- Job: the insulating, vacuum-tight wall of a 12 kV vacuum interrupter. It also carries a floating metal shield inside.
- Datum: lower end face, z = 0, on the axis.
- Ends: copper rings are brazed on at z = 0 and z = 162 mm. Each seals on a flat from Ø77.4 to Ø86.5, and its Ø73.3 pilot reaches 2 mm into the bore.
- Shield: copper, lowered in from above, from z = 42.4 to 122.4. Its outside is Ø66 up to z = 53.4, then widens at 25° to the axis to Ø71 at z = 58.8. It must be centred and brazed on that cone.
- Voltage: 85 kV impulse between the ends; at least 120 mm through air.
- Surroundings: Ø100 mm of room in a dry pillar, −40 to +40 °C; brazing near 780 °C.
- Quantity: 20,000 a year.

The wall must insulate, stay vacuum-tight and survive brazing, which points to alumina. It is pressed isostatically, turned green and fired. Firing scatters the sizes, so the two ends and the shield's ledge are ground afterwards, then metallised for brazing.

The Ø74 bore leaves 1.5 mm around the Ø71 shield. At z = 55 a ledge narrows it to Ø67.5, which lets the Ø66 neck through and catches the cone. The ledge has the same 25° slope, so it centres the shield, and copper that grows more in the furnace can ride up it.

Outside, Ø89 ribs at 8 mm pitch lengthen the path along the surface. The roots are Ø83, which leaves a 4.5 mm wall, and have 1.5 mm radii that suit pressing and glazing. The end ribs are square toward the seals, so the end face is flat out to Ø87 and supports the whole Ø86.5 ring.

CAD program (CadQuery, mm):

```python
"""Envelope."""

from math import radians, tan
import cadquery as cq

EDGE = 0.5  # chamfer on turned edges
ENVELOPE_L, RIB_D, ROOT_D, BAND_D = 162, 89, 83, 85
RIB_PITCH, RIB_W, ROOT_R = 8, 4.5, 1.5
END_RIB_W, END_R = 6, 1
LOWER_RIBS, UPPER_RIBS = 10, 9  # below and above the smooth band
BORE_D, LEDGE_D, LEDGE_W, LEDGE_Z = 74, 67.5, 2, 55
LEDGE_ANGLE = 25  # the ledge's metallised cone centres and carries the vapour shield
LEDGE_RISE = 1 / tan(radians(LEDGE_ANGLE)) / 2  # for each millimetre of diameter
LEDGE_H = LEDGE_RISE * (BORE_D - LEDGE_D)

first = END_RIB_W - RIB_W / 2
lower = [first + i * RIB_PITCH for i in range(LOWER_RIBS)]
upper = [ENVELOPE_L - first - i * RIB_PITCH for i in range(UPPER_RIBS)]
bore = BORE_D / 2
ledge = [(bore, LEDGE_Z - LEDGE_W - LEDGE_H / 2), (LEDGE_D / 2, LEDGE_Z - LEDGE_W), (LEDGE_D / 2, LEDGE_Z),
         (bore, LEDGE_Z + LEDGE_H)]
rib, root = RIB_D / 2, ROOT_D / 2
flank = rib - RIB_W / 2  # where a rib's round nose begins

# the end ribs are square toward the seals
wall = (
    cq.Workplane("XZ")
    .lineTo(rib - END_R, 0)
    .tangentArcPoint((rib, END_R), relative=False)
    .lineTo(rib, first)
    .tangentArcPoint((flank, END_RIB_W), relative=False)
    .lineTo(root, END_RIB_W)
)
for z in lower[1:] + upper[:0:-1]:  # ribs
    wall = (
        wall.lineTo(root, z - RIB_W / 2)
        .lineTo(flank, z - RIB_W / 2)
        .threePointArc((rib, z), (flank, z + RIB_W / 2))
        .lineTo(root, z + RIB_W / 2)
    )
envelope = (
    wall.lineTo(root, ENVELOPE_L - END_RIB_W)
    .lineTo(flank, ENVELOPE_L - END_RIB_W)
    .tangentArcPoint((rib, ENVELOPE_L - first), relative=False)
    .lineTo(rib, ENVELOPE_L - END_R)
    .tangentArcPoint((rib - END_R, ENVELOPE_L), relative=False)
    .lineTo(0, ENVELOPE_L)
    .close()
    .revolve(360, (0, 0, 0), (0, 1, 0))
)

# smooth band
band = (
    cq.Workplane("XY", origin=(0, 0, lower[-1]))
    .circle(BAND_D / 2)
    .extrude(upper[-1] - lower[-1])
)
envelope = envelope.union(band)
envelope = (
    envelope.edges()
    .filter(lambda e: e.geomType() == "CIRCLE" and round(2 * e.radius(), 3) in (ROOT_D, BAND_D))
    .fillet(ROOT_R)
)

# bore with its ledge, chamfered at both ends
opening = (
    cq.Sketch()
    .polygon([
        (0, 0), (bore + EDGE, 0), (bore, EDGE),
        *ledge,
        (bore, ENVELOPE_L - EDGE), (bore + EDGE, ENVELOPE_L), (0, ENVELOPE_L), (0, 0),
    ])
    .vertices(cq.selectors.BoxSelector((LEDGE_D / 2 - 1, ledge[0][1] - 1, -1), (bore + 1, LEDGE_Z + 1, 1)))
    .fillet(ROOT_R)
)
envelope = envelope.cut(
    cq.Workplane("XZ").placeSketch(opening).revolve(360, (0, 0, 0), (0, 1, 0))
)

result = envelope
```
